A slide stainer's clear hood hinges at the rear and is balanced by a gas spring. This bracket ties the spring's upper end to a stainless tube, 20 x 20 mm with a 2 mm wall, that runs along the hood and spreads the torque.

Measure from the hinge axis, x into the hood, square to its rear sheet, and z up along that sheet. The tube fills x 5.5 to 25.5 and z 7 to 27, and its end meets the bracket. The sheet's inner face is at x 5.5. The spring pivots at x 54, z 17, on an 11 mm bush with an M4 screw. The middle of its eye stands 11.2 mm off the bracket's face.

A 40 N shove on the fully open hood, 430 mm from the hinge, meets a spring lever of only 19 mm: 40 × 430 / 19 = 900 N. Solvent vapour is present. 400 a year.

The spring pulls beside the bracket, not in its plane, so sideways bending sets the thickness. I chose 6 mm plate. The lever to its middle is 11.2 + 3 = 14.2 mm, which gives up to 900 × 14.2 = 12,800 N·mm. At the slots 16.5 mm of the height is left, so the stress is 12,800 / (16.5 × 6² / 6) = 129 MPa. Twist adds to that, so a pull test has to confirm it.

Stainless 304 stands the vapour and welds to the stainless tube. The part is a flat laser blank, 70.5 x 22 mm, with no bends. It stands 1 mm past the tube above and below, which leaves a ledge for the weld. On the hood's side it is flush, so that the tube can lie flat on the acrylic.

The pivot hole is tapped M4 in the plate itself. A slot lies on either side of it, and the free corners have 10 mm radii.

The model, in OpenSCAD:

```openscad
// Hood bracket, placed in the machine with the hood shut: x runs from the rear to the front,
// y from the left end, z up from the bench. The hinge axis is at x 164, z 437, and the
// hood's rear sheet leans 18 degrees to the front. The outline is drawn from the hinge axis.

$fn = 96;

HOOD_T = 4;
BAR_T = 6;
HINGE = [164, 437];
HOOD_LEAN = 18;
LEAF_T = 1.5;
STRUT_ARM = 54;
BAR_UP = 17;
BRACKET_Y = 54.2;
BAR_BACK = LEAF_T + HOOD_T;

low = BAR_UP - 11;
top = BAR_UP + 11;
bar_end = 76;
corner_r = 10;
slot_wide = 5.5;
strut_screw_d = 4;

module outline() {
    hull() {
        translate([BAR_BACK, low]) square([corner_r, top - low]);
        for (z = [low + corner_r, top - corner_r])
            translate([bar_end - corner_r, z]) circle(r = corner_r);
    }
}

module slot(long, wide) {
    hull()
        for (way = [-1, 1])
            translate([way * (long - wide) / 2, 0]) circle(d = wide);
}

translate([HINGE[0], 0, HINGE[1]])
    rotate([0, HOOD_LEAN, 0])
        translate([0, BRACKET_Y + BAR_T, 0])
            rotate([90, 0, 0])
                linear_extrude(BAR_T)
                    difference() {
                        outline();
                        for (s = [[36, 18], [66, 10]])
                            translate([s[0], BAR_UP]) slot(s[1], slot_wide);
                        // tapped hole for the strut head's M4 screw
                        translate([STRUT_ARM, BAR_UP]) circle(d = strut_screw_d);
                    }
```
